- Job: fixed end of a vacuum bellows; it carries the folded foil pack on a chamber port.
- Datum: the seal face.
- Port, ISO-K DN125: rim 155 mm across and 12 mm thick; centring recess 127 mm across, 4.5 mm deep. Claws enter a back groove from 140 to 150 mm diameter, 2 mm deep, and need 10 mm free behind the rim.
- Alternative clamp: a loose collar slid on over the pack end. Its 3 mm wire sits half sunk in the rim, centred 5 mm from the datum.
- Pack: first leaf is 0.13 mm 316L foil, 146 mm outside, 122 mm inside, its rim 30 mm from the datum. The joint runs round the rim and must be helium tight.
- The free leaf bulges 0.55 mm towards this part. When closed it needs backing within 1.1 mm of its rim plane.
- Shield the pack's inner beads; keep 120 mm clear.
- Load: 1 bar outside, up to 1,450 N axially. Bakeout 150 °C.
- 300 a year.

The claws need space exactly where a 146 mm pack wants to sit. I put a neck 130 mm across between the rim and a 3.5 mm collar, which leaves 14.5 mm for them. The collar stays under 155 mm, so the loose clamp collar passes over it.

All of it is one piece of 316L turned from heavy tube: no seams in the vacuum wall, and the same alloy as the foil it is welded to. Seal face, recess, rim and bore come from one chucking. The claw groove, partly behind the collar, is milled with a tilted ball cutter, hence its 1.5 mm floor radii.

Foil won't fuse to a thick edge, so the collar ends in a 0.3 mm lip with a 0.5 mm radius notch behind it as a heat dam. Inside a 0.8 mm land the face is relieved by 1 mm: the free leaf clears it by 0.45 mm, and the closing leaf is backed. The 121 mm bore stands 0.5 mm inside the pack's beads.

The part in CadQuery (millimetres):

```python
"""Flange. Collar, neck and flange in one piece: the weld lip at z = 0, the seal face on top."""

import cadquery as cq

BORE_D = 121  # under the pack's bore, so that the solid ends guard its inner beads
CHAMFER = 0.4
EDGE_BREAK = 0.2
FLANGE_D = 155
FLANGE_T = 12
RECESS_D = 127  # takes the centring ring
RECESS_DEPTH = 4.5
MOUTH_CHAMFER = 1
WIRE_GROOVE_R = 1.5  # takes the retaining wire of a loose ISO-F bolt collar
WIRE_GROOVE_AT = 5  # from the seal face
CLAW_GROOVE_OD = FLANGE_D - 5
CLAW_GROOVE_ID = FLANGE_D - 15
CLAW_GROOVE_DEPTH = 2
CLAW_GROOVE_R = 1.5
FACE_TO_PACK = 30
FLANGE_BACK = FACE_TO_PACK - FLANGE_T
NECK_D = 130
NECK_FILLET = WIRE_GROOVE_R  # one tool cuts both
COLLAR_T = 3.5
PACK_OD = 146
LIP_T = 0.3  # thin enough to melt with the foil
NOTCH_R = 0.5  # heat dam behind the lip
LIP_LAND = 0.8  # flat on which the end diaphragm lies
RELIEF_DEPTH = 1  # clears the free end diaphragm, and backs it when the pack closes under vacuum


def annulus(outer_d, inner_d, z=0):
    return cq.Workplane("XY", origin=(0, 0, z)).circle(outer_d / 2).circle(inner_d / 2)


def weld_lip_cuts():
    """Section of the relief and the notch that leave a weld lip at the edge of the face z = 0."""
    land_r = PACK_OD / 2 - LIP_LAND
    return (
        cq.Workplane("XZ")
        .polyline([(0, 0), (land_r, 0), (land_r - RELIEF_DEPTH, RELIEF_DEPTH), (0, RELIEF_DEPTH)])
        .close()
        .moveTo(PACK_OD / 2, LIP_T + NOTCH_R)
        .circle(NOTCH_R)
    )


def circles(part, diameter):
    """The round edges of that diameter, lowest first."""
    edges = part.edges("%CIRCLE").filter(lambda edge: abs(2 * edge.radius() - diameter) < 0.01)
    return sorted(edges.vals(), key=lambda edge: edge.Center().z)


flange = (
    annulus(PACK_OD, BORE_D).extrude(COLLAR_T)
    .union(annulus(NECK_D, BORE_D).extrude(FLANGE_BACK))
    .union(annulus(FLANGE_D, BORE_D, FLANGE_BACK).extrude(FLANGE_T))
    .cut(annulus(RECESS_D, BORE_D, FACE_TO_PACK).extrude(-RECESS_DEPTH))
    .cut(annulus(CLAW_GROOVE_OD, CLAW_GROOVE_ID, FLANGE_BACK).extrude(CLAW_GROOVE_DEPTH))
)
flange = flange.newObject([circles(flange, d)[-1] for d in (CLAW_GROOVE_OD, CLAW_GROOVE_ID)]).fillet(CLAW_GROOVE_R)
flange = flange.newObject(circles(flange, NECK_D)).fillet(NECK_FILLET)
flange = flange.newObject(
    [*circles(flange, FLANGE_D), circles(flange, PACK_OD)[-1], circles(flange, RECESS_D)[-1]]
).chamfer(CHAMFER)
flange = flange.newObject([circles(flange, BORE_D)[-1]]).chamfer(MOUTH_CHAMFER)
flange = flange.cut(
    weld_lip_cuts()
    .moveTo(FLANGE_D / 2, FACE_TO_PACK - WIRE_GROOVE_AT)
    .circle(WIRE_GROOVE_R)
    .revolve(360, (0, 0, 0), (0, 1, 0))
)
flange = flange.newObject(circles(flange, FLANGE_D)[1:3]).chamfer(EDGE_BREAK)
flange = flange.newObject(
    [circles(flange, d)[0] for d in (CLAW_GROOVE_OD, CLAW_GROOVE_ID, BORE_D)]
).chamfer(EDGE_BREAK)

result = flange
```
